In the bed of a laser engraver a hand-drawn jaw grips small blocks against a fixed face and must never stand above the bed, where sheet work lies. From the bed's surface and the left rod's axis, two 6 mm rods run front to rear 12 mm down and 228 mm apart, an 8 mm bush, 78 mm long and glued into the jaw, rides on the left one, and the frame's sheet lies 1.5 to 2.5 mm down round an opening from 12.5 to 215.5 mm across and 98 mm front to rear. The jaw travels 60 mm within it, the fixed face reaches 19.5 mm down, springs on the rods press with 9 to 21 N in all, work may weigh 3 kg, and 1,500 jaws are built a year.

The opening sets the width: 98 - 60 = 38 mm. The jaw is a channel bent from 1.5 mm 5052-H32, 200 mm long on top and 19 mm deep, with its top flush with the bed and 1.5 mm clear at each end.

The rods lie outside the opening, so both side walls run on as ears below the frame. The ears start 5 mm down, 2.5 mm under the frame's sheet.

Guidance comes from one side only. The left ears have 8.1 mm holes for the bush. The right ears have slots 7.8 mm wide and 6.3 mm high, which carry the jaw but let the rods' spacing vary.

A slot of 80 x 18 mm in the top takes the fingers, so no handle stands up. With 30 N at midspan the two walls alone see 30 x 228 / 4 / 180 = 9.5 MPa.

Laser cutting gives all openings before the two bends; the aluminium stays bare, as smoke does not rust it. Left as cut, the finger slot would have sharp edges, and fingers pull on them against up to 21 N. So before the sheet is bent, the slot's edges are brushed to a break of 0.2 to 0.3 mm on both faces, drawn as a chamfer of 0.25 mm.

CAD program (FreeCAD, mm):

```python
"""Clamp jaw. A channel that slides on two rods; pulled forward by its finger slot, it springs back against the work.

Drawn in its place in the engraver, against the fixed face: x runs to the right and y to the rear; the bed's surface lies at z = 102,
the left rod's axis at x = 154, z = 90.
"""

import FreeCAD as App
import Part
from FreeCAD import Vector

BED_Z = 102
BED_T = 1.5
CLAMP_X = (168, 368)
CLAMP_Y = (146, 244)
JAW_W = 38
JAW_H = 19
JAW_GRIP = (80, 18)
EDGE_BREAK = 0.25  # 0.2 to 0.3, brushed onto the finger slot's edges before the sheet is bent
GUIDE_X, GUIDE_Z, GUIDE_D = (154, 382), 90, 6
JAW_BUSH_D = 8


def middle(span):
    return (span[0] + span[1]) / 2


def length(span):
    return span[1] - span[0]


def fold(span, line, t):
    """Bent sheet of one section, along X. The line is in (y, z), round the outside of a channel that opens downwards."""
    (y0, z0), (y1, z1) = line
    outline = [(y0, z0), (y0, z1), (y1, z1), (y1, z0), (y1 - t, z0), (y1 - t, z1 - t), (y0 + t, z1 - t), (y0 + t, z0)]
    points = [Vector(span[0], y, z) for y, z in outline]
    sheet = Part.Face(Part.makePolygon(points + points[:1])).extrude(Vector(length(span), 0, 0))
    for z, radius in ((z1, 2 * t), (z1 - t, t)):
        bends = [
            e for e in sheet.Edges
            if abs(e.CenterOfMass.z - z) < 0.01 and abs(e.CenterOfMass.x - middle(span)) < 0.01
        ]
        sheet = sheet.makeFillet(radius, bends)
    return sheet


def slab(xs, ys, zs):
    """A box between spans."""
    return Part.makeBox(length(xs), length(ys), length(zs), Vector(xs[0], ys[0], zs[0]))


def hole(plane, spot, d, depth):
    """A round hole through the sheet that lies on a plane."""
    reach = depth + 0.01
    cut = Part.makeCylinder(d / 2, 2 * reach, Vector(spot[0], spot[1], -reach))
    return cut.transformed(plane.toMatrix())


def window(plane, spot, size, depth):
    """A slot with round ends through the sheet that lies on a plane."""
    x, y = spot
    reach = depth + 0.01
    r = size[1] / 2
    s = size[0] / 2 - r
    a, b = Vector(x - s, y - r, -reach), Vector(x + s, y - r, -reach)
    c, d = Vector(x + s, y + r, -reach), Vector(x - s, y + r, -reach)
    outline = Part.Wire([
        Part.LineSegment(a, b).toShape(),
        Part.Arc(b, Vector(x + s + r, y, -reach), c).toShape(),
        Part.LineSegment(c, d).toShape(),
        Part.Arc(d, Vector(x - s - r, y, -reach), a).toShape(),
    ])
    cut = Part.Face(outline).extrude(Vector(0, 0, 2 * reach))
    return cut.transformed(plane.toMatrix())


def level(z):
    return App.Placement(Vector(0, 0, z), App.Rotation())


def wall(y):
    """The plane at y, in (x, z); its normal points to the front."""
    return App.Placement(Vector(0, y, 0), App.Rotation(Vector(1, 0, 0), 90))


JAW_Y = (CLAMP_Y[1] - JAW_W, CLAMP_Y[1])

(y0, y1), play = JAW_Y, GUIDE_D + 0.3
jaw = fold(CLAMP_X, [(y0, BED_Z - JAW_H), (y1, BED_Z)], BED_T)
ears, cuts = [], []
for y in (y0, y1 - BED_T):
    ears.append(slab((GUIDE_X[0] - 8, GUIDE_X[1] + 8), (y, y + BED_T), (BED_Z - JAW_H, GUIDE_Z + 7)))
    cuts.append(hole(wall(y), (GUIDE_X[0], GUIDE_Z), JAW_BUSH_D + 0.1, BED_T))
    cuts.append(window(wall(y), (GUIDE_X[1], GUIDE_Z), (play + 1.5, play), BED_T))  # the right rod only carries it
cuts.append(window(level(BED_Z), (middle(CLAMP_X), middle(JAW_Y)), JAW_GRIP, BED_T))

jaw = jaw.multiFuse(ears).removeSplitter()
for cut in cuts:
    jaw = jaw.cut(cut)

# The slot's edges on the top's two faces, where fingers pull
grip_edges = [
    e for e in jaw.Edges
    if min(abs(e.CenterOfMass.z - z) for z in (BED_Z, BED_Z - BED_T)) < 0.01
    and abs(e.CenterOfMass.x - middle(CLAMP_X)) < JAW_GRIP[0] / 2 + 0.01
    and abs(e.CenterOfMass.y - middle(JAW_Y)) < JAW_GRIP[1] / 2 + 0.01
]
jaw = jaw.makeChamfer(EDGE_BREAK, grip_edges)

result = jaw
Part.show(result)
```
